- Rear lid of a closed mains box on a soldering machine. All mains and low-voltage leads pass through it.
- Datum: the middle of the box's end; x and y in its plane.
- Box end: 64 × 100 mm outside, 4 mm corner radius, M3 threads at x ±28, y ±46.
- Bought units to carry: a snap-in mains inlet for a 2 mm panel, cut-out 27.5 × 47.5 mm, bezel 31 × 51.5 mm; two M12 cable glands, 15 mm across flats; two M4 press-in earth studs, one pointing inward and one outward.
- Inside, a power supply ends 48 mm before the lid; the inlet reaches 32 mm in from the lid's outside.
- Load: a mains plug pushed in and pulled out by hand.
- The lid is part of the protective earth path.
- 200 a year.

The inlet's snap hooks fix the thickness at 2 mm. The earth studs are pressed in, which needs sheet softer than the stud, so the lid is 5052-H32, laser-cut flat. It stays bare, because it carries the earth connection.

The outline repeats the box's end, with 3.4 mm holes over the four M3 threads.

The inlet is the largest unit, so it is placed first, at x −10, y −18. Its bezel leaves a strip on the right and the space above. One gland goes low on the right at (17, −33) and the other above at (−13, 34), both with 12.2 mm holes. Their nuts clear the bezel.

The studs take the remaining places, (11, 17) for the inner and (19, −8) for the outer, each in a 4 mm hole. That leaves room round them for ring lugs.

The part in CadQuery (millimetres):

```python
"""Box lid."""

import cadquery as cq

CLEAR = {3: 3.4, 4: 4.5, 5: 5.5}
BOX_W = 64
BOX_H = 100
BOX_R = 4
BOX_PORTS = (BOX_W - 2 * BOX_R, BOX_H - 2 * BOX_R)
LID_T = 2
INLET_AT, INLET_CUT, GLANDS, GLAND_HOLE = (-10, -18), (27.5, 47.5), [(17, -33), (-13, 34)], 12.2  # IEC 60320 C14 inlet
EARTH_AT = (11, 17)
LID_EARTH_AT = (19, -8)
STUD_D = 4

inlet = (
    cq.Workplane("XY")
    .center(*INLET_AT)
    .rect(*INLET_CUT)
    .extrude(LID_T)
    .edges("|Z")
    .fillet(1)
)

result = (
    cq.Workplane("XY")
    .rect(BOX_W, BOX_H)
    .extrude(LID_T)
    .edges("|Z")
    .fillet(BOX_R)
    .cut(inlet)
    .faces(">Z")
    .workplane(origin=(0, 0, LID_T))
    .rarray(*BOX_PORTS, 2, 2)
    .hole(CLEAR[3])
    .faces(">Z")
    .workplane(origin=(0, 0, LID_T))
    .pushPoints(GLANDS)
    .hole(GLAND_HOLE)
    .faces(">Z")
    .workplane(origin=(0, 0, LID_T))
    .pushPoints([EARTH_AT, LID_EARTH_AT])
    .hole(STUD_D)
)
```
